At the top of a drop-out fuse's tube, a brass contact lever pivots on a steel collar. When the fuse melts, the lever turns 28° and lets the tube fall. We need the pivot, 20,000 a year.

Distances are along the pivot's axis, either side of its middle:

- The collar's two cheeks lie from 4 to 6 mm, with 5.3 mm holes.
- The lever's two ears lie from 11.5 to 14.5 mm, with 5.1 mm holes.
- Loose spacers of 5.4 mm bore fill the space between, except for 1 mm of total side play. That play must remain, or the lever may bind.
- A hard closing push, with the link's pull, loads the pivot with up to 300 N square to its axis, passing from ears to cheeks.
- It is fitted from one side, with the other parts already in line, and is never taken out.
- It must stay in place for twenty years outdoors, at -30 to +40 °C.

Nobody has to undo this joint, so a headed pin with its far end spread after fitting does the job without a clip or thread that could come loose.

The shank is 5 mm, which slides through the 5.1 mm ears and leaves the collar free to turn. Each ear passes half the load to a cheek whose middle is 8 mm away: 150 N x 8 mm / 12.3 mm³ = 98 MPa, about half the yield of soft 304.

Between the heads the pin measures 29 mm, the same as over the ears. Staking must stop there, because squeezing the ears inward would use up the 1 mm of play. Both heads are 8.5 mm across and 2 mm thick, so they overlap the ear holes by 1.7 mm all round. A cross punch spreads the second head and leaves its mark in the end.

I chose 304 stainless wire, cold-headed. It is ductile enough to spread, and it needs no coating that the punch would break.

CAD program (build123d, mm):

```python
"""Latch pin."""

from build123d import *

PIN_D = 5
PIN_HEAD_D = 8.5
PIN_HEAD_H = 2
TONGUE_W = 17
TONGUE_T = 3
TONGUE_R = 3
NOSE_R = TONGUE_R + TONGUE_T
LATCH_GRIP = TONGUE_W + 2 * NOSE_R
grip = LATCH_GRIP

with BuildPart() as part:
    Cylinder(PIN_HEAD_D / 2, grip + 2 * PIN_HEAD_H)
    fillet(part.edges().filter_by(GeomType.CIRCLE), 0.7 * PIN_HEAD_H)
    Cylinder(PIN_D, grip, mode=Mode.SUBTRACT)
    Cylinder(PIN_D / 2, grip)
    with BuildSketch(Plane.XY.offset(grip / 2 + PIN_HEAD_H)):
        Rectangle(PIN_D, PIN_D / 5)
        Rectangle(PIN_D / 5, PIN_D)
    extrude(amount=-PIN_D / 8, mode=Mode.SUBTRACT)

result = part.part
```
